A servo tilts the camera on a robot's mast through a small roller chain, and this sprocket sits on the servo. The chain has 6.35 mm pitch, 3.3 mm rollers and 3.2 mm between its inner plates; the plates reach 2.8 mm to each side of the rollers' centres. The camera's sprocket has 16 teeth. The servo gives 1.3 N m over 180 degrees, the camera tilts through 100, and the more torque it gets the better. The sprocket lies flat on the servo's round horn, 20 mm across, which has four M3 threads on a 14 mm circle; the screws' heads are 5.7 mm across. The shafts' distance will be set to suit the chain. Rain and dust; 40 a year.

Fewer teeth give the camera more torque, until the chain's plates meet the horn. They stand wider than the sprocket, so they must pass outside the horn's 10 mm radius. With 13 teeth the rollers run at 13.27 mm and the plates stay at 10.5 mm. With 12 they would come in to 9.5 mm and foul the horn. So it has 13.

The camera then gets 1.3 x 16/13 = 1.6 N m, and its 100 degrees take 123 of the servo's 180.

The chain pulls with about 98 N, which is light for aluminium. I laser-cut the sprocket from 2.66 mm 6061, which leaves about 0.5 mm between the inner plates. Four 3.4 mm holes match the horn. Their screws carry the torque, so there is no hub and no centre hole.

The model, in build123d:

```python
"""Servo sprocket."""

import math
from collections import namedtuple
from build123d import *

CLEAR = {3: 3.4, 4: 4.5, 5: 5.5, 6: 6.6}
HORN_SCREW_R = 7
CHAIN_PITCH = 6.35
ROLLER_D = 3.3
SERVO_SPROCKET = 13
SPROCKET_T = 2.66
Hole = namedtuple("Hole", "place kind d depth")
HOLE_TABLE = []  # every hole that has been drawn, as the shop's hole table
DOWN = (Align.CENTER, Align.CENTER, Align.MAX)


def polar(r, angle, centre=(0, 0)):
    return (centre[0] + r * math.cos(math.radians(angle)), centre[1] + r * math.sin(math.radians(angle)))


def ring_of(r, count, start=0, centre=(0, 0)):
    return [polar(r, start + 360 * k / count, centre) for k in range(count)]


def on_top(points, z):
    return [Pos(x, y, z) for x, y in points]


def joined(runs):
    """A face from points and three-point arcs, joined by straight lines."""
    edges = []
    for run, following in zip(runs, runs[1:] + runs[:1]):
        if len(run) == 3:
            edges.append(Edge.make_three_point_arc(*run))
        if math.dist(run[-1], following[0]) > 1e-6:
            edges.append(Edge.make_line(run[-1], following[0]))
    face = Face(Wire(edges))
    return face if face.normal_at().Z > 0 else -face


def slab(face, start, end, mode=Mode.ADD, plane=Plane.XY):
    extrude(plane.offset(start) * face, end - start, dir=plane.z_dir, mode=mode)


def bore(places, d, depth):
    with Locations(*places):
        Cylinder(d / 2, depth, align=DOWN, mode=Mode.SUBTRACT)


def listed(places, kind, d, depth):
    HOLE_TABLE.extend(Hole(place, kind, d, depth) for place in places)
    bore(places, d, depth)


def drilled(places, d, depth):
    listed(places, "drilled", d, depth)


def pitch_radius(teeth):
    return CHAIN_PITCH / 2 / math.sin(math.pi / teeth)


def sprocket_outline(teeth):
    """Roller seats, the first on +x."""
    r, runs = pitch_radius(teeth), []
    for a in (360 * k / teeth for k in range(teeth)):
        runs += [[polar(r + 1.3, a - 150 / teeth)], [polar(ROLLER_D / 2 + 0.1, a + e, polar(r, a)) for e in (-110, 180, 110)], [polar(r + 1.3, a + 150 / teeth)]]
    return joined(runs)


with BuildPart() as sprocket:
    slab(sprocket_outline(SERVO_SPROCKET), 0, SPROCKET_T)
    drilled(on_top(ring_of(HORN_SCREW_R, 4, 45), SPROCKET_T), CLEAR[3], SPROCKET_T)

result = sprocket.part
```
